The fixed core of a 12-slot, ten-pole servo motor is a stack 45 mm long, built from identical sheets. Everything is measured from the motor's axis. The stack is shrunk into an aluminium housing bored 116 −0.025/0 mm and must still grip at 90 °C. A rotor 75.4 mm across turns inside it at up to 3000 rpm, with magnets 18 mm wide that put about 1.0 T in the gap.

A needle winds 0.9 mm wire round each tooth through the slot mouths. Insulators on both ends locate with three 2.3 mm pegs on a 108 mm circle, in line with teeth. An M4 set screw, in line with the tooth 30° from one peg, reaches in to 56.8 mm from the axis as a second hold. We need 1.8 million sheets a year.

At 3000 rpm ten poles reverse the flux at 250 Hz, so the core is made of 0.5 mm M400-50A sheets to limit eddy currents. At 1.8 million a year a progressive die is the obvious process.

The outside is 116.15 −0.03/+0.045 mm, 0.12 to 0.22 mm tight in the housing. Warming by 70 K costs 0.09 mm of that, so the loosest pair is still 0.03 mm tight at 90 °C. With a lower limit 0.03 mm smaller it would have no grip left, and only the set screw, in a notch 4.2 mm wide, would still hold it. The upper limit goes no higher, as a tighter pair could overstretch the housing where its wall is thinnest; a progressive die holds the 0.075 mm between the two limits.

The 77 mm bore leaves a 0.8 mm air gap. Teeth are parallel and 10.5 mm wide: 18 mm of magnet at 1.0 T gives 1.7 T in them. The ring behind the slots carries half that flux and is 5.3 mm at its thinnest, again 1.7 T. Slot mouths are 3 mm wide for the needle. The 2.5 mm peg holes sit behind teeth, where the ring is wider.

The part in CadQuery (millimetres):

```python
"""Stator lamination."""

import math
import cadquery as cq

SLOTS = 12
SHEET = 0.5
STATOR_D, STATOR_FIT, STATOR_BORE = 116, 0.15, 77  # shrink fit; the outside's limits are -0.03 and +0.045
NOTCH_W = 4.2
NOTCH_DEPTH = 1.2
TOOTH_W, TOOTH_TIP, TOOTH_ROOT, SLOT_MOUTH, SLOT_R = 10.5, 40, 51, 3, 0.5
PEG_D = 2.5
PEG_PCD = 108


def polar(r, angle):
    return r * math.cos(math.radians(angle)), r * math.sin(math.radians(angle))


def beside(along, across):
    """A point of the slot about +x, measured along and across the tooth next to it."""
    cs, sn = polar(1, 180 / SLOTS)
    return along * cs + across * sn, along * sn - across * cs


def slot_outline(mouth=STATOR_BORE / 2 - 1.5):
    """One stator slot about +x, between two parallel teeth."""
    cs, sn = polar(1, 180 / SLOTS)
    tip, root, flank = TOOTH_TIP, TOOTH_ROOT, TOOTH_W / 2
    half = [
        (mouth, SLOT_MOUTH / 2),
        beside(tip, (tip * sn - SLOT_MOUTH / 2) / cs),
        beside(tip, flank),
        beside(root, flank),
    ]
    return [(x, -y) for x, y in half] + [(root / cs, 0)] + half[::-1]


def notch_outline():
    floor, beyond = NOTCH_DEPTH - STATOR_D / 2, -STATOR_D / 2 - 0.6
    return [(-NOTCH_W / 2, beyond), (NOTCH_W / 2, beyond), (NOTCH_W / 2, floor), (-NOTCH_W / 2, floor)]


# every corner of the slot is rounded except the two at its mouth
slot = (
    cq.Workplane("XY")
    .polyline(slot_outline())
    .close()
    .extrude(SHEET)
    .edges("|Z")
    .edges("not <X")
    .fillet(SLOT_R)
)
notch = (
    cq.Workplane("XY")
    .polyline(notch_outline())
    .close()
    .extrude(SHEET)
    .edges("|Z")
    .edges(">Y")
    .fillet(0.3)
)

lamination = (
    cq.Workplane("XY")
    .circle((STATOR_D + STATOR_FIT) / 2)
    .circle(STATOR_BORE / 2)
    .polarArray(PEG_PCD / 2, 0, 360, 3)
    .circle(PEG_D / 2)
    .extrude(SHEET)
    .cut(notch)
)
for k in range(SLOTS):
    lamination = lamination.cut(slot.rotate((0, 0, 0), (0, 0, 1), (k + 0.5) * 360 / SLOTS))

result = lamination
```
